- Sheet for a magnet rotor's core: 200 of them, 100 mm in all, on one shaft.
- Shaft seat 48.05 mm, with a keyway 6 mm wide whose floor is 21 mm from the axis. Peak torque 63 N m, up to 3,000 r/min.
- Eight magnets round the core in each of two rows, 50 mm long each. A magnet is 30 mm wide, with a flat base 43 mm from the axis, and must not creep sideways before it is banded.
- The second row has to stand 7.5° from the first, with the same straight keyway.
- The stacking jig has pins 33.5 mm from the axis, in line with the magnets, that pass 5 mm holes.
- Press limit 45 t.
- 600,000 sheets a year.

Two rows at different angles would normally need two sheets, and so two dies. Here the driving tab lies 3.75° from a magnet's centre. Turned over, the same sheet puts its magnets 3.75° to the other side, and the rows stand 7.5° apart.

It is blanked from 0.5 mm M400-50A and bonded by its varnish. The cut edge is about 575 mm, so 575 x 0.5 x 350 MPa is 101 kN, well under 45 t.

Each flat is 30.4 wide, between nibs 1 mm high that keep the magnet in place while the glue sets. The bore is 48, which is 0.05 tight on the shaft. The tab is 5.8 wide and 2.5 high; at 63 N m it sees 2,770 N over 580 mm² of sheet, or 5 MPa. Eight 5 mm holes take the jig's pins and leave 7 mm of iron to the bore and to the flat.

The part in FreeCAD (millimetres):

```python
"""Rotor lamination. Eight magnet seats between nibs. The tab lies half the skew off a pole, so the second row is the first turned over."""

import math
import FreeCAD as App
import Part
from FreeCAD import Vector

PUNCH_PLAY = 0.2
SHEET = 0.5
PUNCH_R = 0.4
POLES, SKEW, CORE_FLAT, NIB_H, CORE_BORE = 8, 7.5, 43, 1, 48
CORE_HOLE_D, CORE_HOLE_R, TAB_W, TAB_H = 5, 33.5, 6, 2.5  # holes for the stacking pins, and the driving tab
MAGNET_W = 30
MAGNET_PLAY = 0.2


def spun(x, y, angle):
    a = math.radians(angle)
    return x * math.cos(a) - y * math.sin(a), x * math.sin(a) + y * math.cos(a)


def round_about(corners, count):
    return [spun(x, y, 360 * k / count) for k in range(count) for x, y in corners]


def rounded(corners, radius):
    """Closed wire through the corners, each rounded to the radius."""
    points = [Vector(x, y, 0) for x, y in corners]
    arcs = []
    for i, p in enumerate(points):
        u = points[i - 1] - p
        v = points[(i + 1) % len(points)] - p
        u.normalize()
        v.normalize()
        middle = u + v
        middle.normalize()
        a = u.getAngle(v) / 2
        setback = radius / math.tan(a)
        arcs.append((p + u * setback, p + middle * (radius / math.sin(a) - radius), p + v * setback))
    edges = []
    for i, (start, mid, end) in enumerate(arcs):
        edges.append(Part.Arc(start, mid, end).toShape())
        edges.append(Part.LineSegment(end, arcs[(i + 1) % len(arcs)][0]).toShape())
    return Part.Wire(edges)


half = MAGNET_W / 2 + MAGNET_PLAY
side = [(CORE_FLAT, half), (CORE_FLAT + NIB_H, half)]
outline = rounded(round_about([(x, -y) for x, y in side[::-1]] + side, POLES), PUNCH_R)
outline.rotate(Vector(0, 0, 0), Vector(0, 0, 1), SKEW / 2)
sheet = Part.Face(outline).extrude(Vector(0, 0, SHEET))

tab_w = TAB_W - PUNCH_PLAY
tab = Part.makeBox(2 * TAB_H, tab_w, SHEET, Vector(CORE_BORE / 2 - TAB_H, -tab_w / 2, 0))
bore = Part.makeCylinder(CORE_BORE / 2, SHEET).cut(tab)
bore = bore.makeFillet(PUNCH_R, [e for e in bore.Edges if e.BoundBox.ZLength > SHEET / 2])

holes = []
for k in range(POLES):
    x, y = spun(CORE_HOLE_R, 0, SKEW / 2 + 360 * k / POLES)
    holes.append(Part.makeCylinder(CORE_HOLE_D / 2, SHEET, Vector(x, y, 0)))

result = sheet.cut([bore] + holes)
Part.show(result)
```
